- For a 27 kg drone's landing gear: connect a leg to the skid that it stands on. Datum: the skid's axis, where the leg's axis crosses it at 90°.
- Skid: an 18 mm tube that runs on to both sides, with a 3.4 mm hole through it at the datum, square to both tubes.
- Leg: an 18 mm tube without a hole at this end. It stops 15 mm from the datum and leans 22.5° from upright.
- The ground is 14 mm below the skid's axis. Foam sleeves on the skid begin 38 mm to one side.
- Each landing passes up to 165 N from skid to leg. The leg must neither turn nor pull out.
- Mud, stubble, pesticide, frost.
- Changed with hand tools. 12,000 a year.

It has to grip two crossing tubes, and only the skid has a hole to bolt through. I mould it in 30% glass-filled nylon, which is tough, doesn't corrode and comes out of the tool ready to use.

A ring 40 mm long and 24 mm across goes round the skid, and stays 2 mm off the ground. A branch rises from it to 43 mm and takes 28 mm of the leg, down to a shoulder. Both bores are 18.1 mm, with walls of nearly 3 mm.

One slit, 2 mm wide at the mouth, splits the branch and runs on through the top of the ring. Two M3 screws beside the leg tighten the branch on it. Having one on each side closes the slit evenly. Hexagon pockets hold their nuts, so one key is enough. They don't grip the skid: the halves hinge at the ring's underside, so when the leg's 0.1 mm of play is gone, the skid still has about 0.06 mm. A third M3 bolt therefore crosses the skid between two flat bosses and stops the tee from sliding or turning on it.

The part in build123d (millimetres):

```python
"""Skid tee. A ring along x and a slit branch along z. Two screws across the slit tighten the branch; a bolt along y holds the ring."""

import math
from build123d import *

def sin(angle):
    return math.sin(math.radians(angle))


def cos(angle):
    return math.cos(math.radians(angle))


def tan(angle):
    return math.tan(math.radians(angle))


CLEAR = {3: 3.4, 4: 4.5, 5: 5.5, 6: 6.6}  # clearance holes
DRAFT = 1
CAST_DRAFT = 1.5
CORE_DRAFT = 0.6
GEAR_D = 18
GEAR_BORE = 18.1
FITTING_D, FITTING_SLIT, FITTING_THROAT = 24, 2, 15.5
CLAMP_X, CLAMP_D, CLAMP_W, NUT_AF, NUT_DEPTH = 14.5, 10, 14, 5.6, 3
PAD_D, PAD_FACE = 8, 12.6  # bosses under a cross bolt
TEE_L = 40
TEE_BRANCH = 43
BRANCH_D = 23.6
TEE_STOP = 15
TEE_CLAMP = 36


def turned(profile):
    """A solid of revolution about z from its (radius, z) corners."""
    return Solid.revolve(Face(Wire.make_polygon([(r, 0, z) for r, z in profile])), 360, Axis.Z)


def rod(d, start, end, end_d=None):
    """A cylinder from start to end, or a cone that ends at end_d."""
    way = Vector(end) - Vector(start)
    if end_d:
        return Solid.make_cone(d / 2, end_d / 2, way.length, Plane(start, z_dir=way))
    return Solid.make_cylinder(d / 2, way.length, Plane(start, z_dir=way))


def blade(plane, width, thickness, length, draft=CORE_DRAFT):
    """A tapered slot, as a mould's blade leaves it: thickness at its mouth on plane, running length along the normal."""
    tip = thickness - 2 * length * tan(draft)
    wires = [Wire.make_polygon([(-width / 2, -t / 2, z), (width / 2, -t / 2, z), (width / 2, t / 2, z), (-width / 2, t / 2, z)])
             for t, z in ((thickness, 0), (tip, length))]
    return plane.location * Solid.make_loft(wires, ruled=True)


def hull(*rounds):
    """The outline drawn tight round circles, each (x, y, radius), given anticlockwise."""
    pairs = list(zip(rounds, rounds[1:] + rounds[:1]))
    normals = [math.degrees(math.atan2(b[1] - a[1], b[0] - a[0]) - math.acos((a[2] - b[2]) / math.dist(a[:2], b[:2]))) for a, b in pairs]
    with BuildSketch() as sketch:
        with BuildLine():
            for (a, b), before, normal in zip(pairs, normals[-1:] + normals, normals):
                CenterArc(a[:2], a[2], before, (normal - before) % 360)
                Line(*((c[0] + c[2] * cos(normal), c[1] + c[2] * sin(normal)) for c in (a, b)))
        make_face()
    return sketch.sketch


def fin(outline, width, draft=CAST_DRAFT):
    """An outline in the xz plane, drawn out to both sides of it with draft."""
    with BuildPart() as part:
        extrude(Plane.XZ * outline, amount=width / 2, both=True, taper=draft)
    return part.part


def clamp_ear(z, way=1, width=CLAMP_W, draft=DRAFT):
    """The boss of a clamp screw, beside a sleeve that runs along z."""
    return fin(hull((way * CLAMP_X, z, CLAMP_D / 2), (way * GEAR_D / 2, z, CLAMP_D / 2 + 1)), width, draft)


def clamp_hole(z, way=1):
    """The way of an M3 clamp screw from -y, with the pocket that traps its nut."""
    with BuildPart() as part:
        add(rod(CLEAR[3], (way * CLAMP_X, -CLAMP_W / 2, z), (way * CLAMP_X, CLAMP_W / 2, z)))
        with BuildSketch(Plane.XZ.offset(NUT_DEPTH - CLAMP_W / 2)):
            with Locations((way * CLAMP_X, z)):
                RegularPolygon(NUT_AF / 2, 6, major_radius=False, rotation=30)
        extrude(amount=-NUT_DEPTH)
    return part.part


def bolt_pads(z=0):
    return Part([rod(PAD_D + 1, (0, side * GEAR_D / 2, z), (0, side * PAD_FACE, z), PAD_D) for side in (1, -1)])


def cross_hole(z=0):
    return rod(CLEAR[3], (0, -PAD_FACE, z), (0, PAD_FACE, z))


def branch_core():
    """The socket, throat and slit of a tee's branch, along z."""
    with BuildPart() as part:
        add(turned([(0, 0), (FITTING_THROAT / 2 - 0.2, 0), (FITTING_THROAT / 2, TEE_STOP), (GEAR_BORE / 2, TEE_STOP), (GEAR_BORE / 2, TEE_BRANCH - 0.6),
                    (GEAR_BORE / 2 + 0.6, TEE_BRANCH), (0, TEE_BRANCH)]))
        add(blade(Plane.XY.offset(TEE_BRANCH).rotated((180, 0, 0)), 1.5 * TEE_L, FITTING_SLIT, TEE_BRANCH))
    return part.part


with BuildPart() as part:
    add(rod(FITTING_D, (-TEE_L / 2, 0, 0), (TEE_L / 2, 0, 0)))
    add([rod(BRANCH_D, (0, 0, 0), (0, 0, TEE_BRANCH)), bolt_pads(), clamp_ear(TEE_CLAMP), clamp_ear(TEE_CLAMP, -1)])
    add([clamp_hole(TEE_CLAMP), clamp_hole(TEE_CLAMP, -1), branch_core()], mode=Mode.SUBTRACT)
    add([rod(GEAR_BORE, (-TEE_L, 0, 0), (TEE_L, 0, 0)), cross_hole()], mode=Mode.SUBTRACT)

result = part.part
```
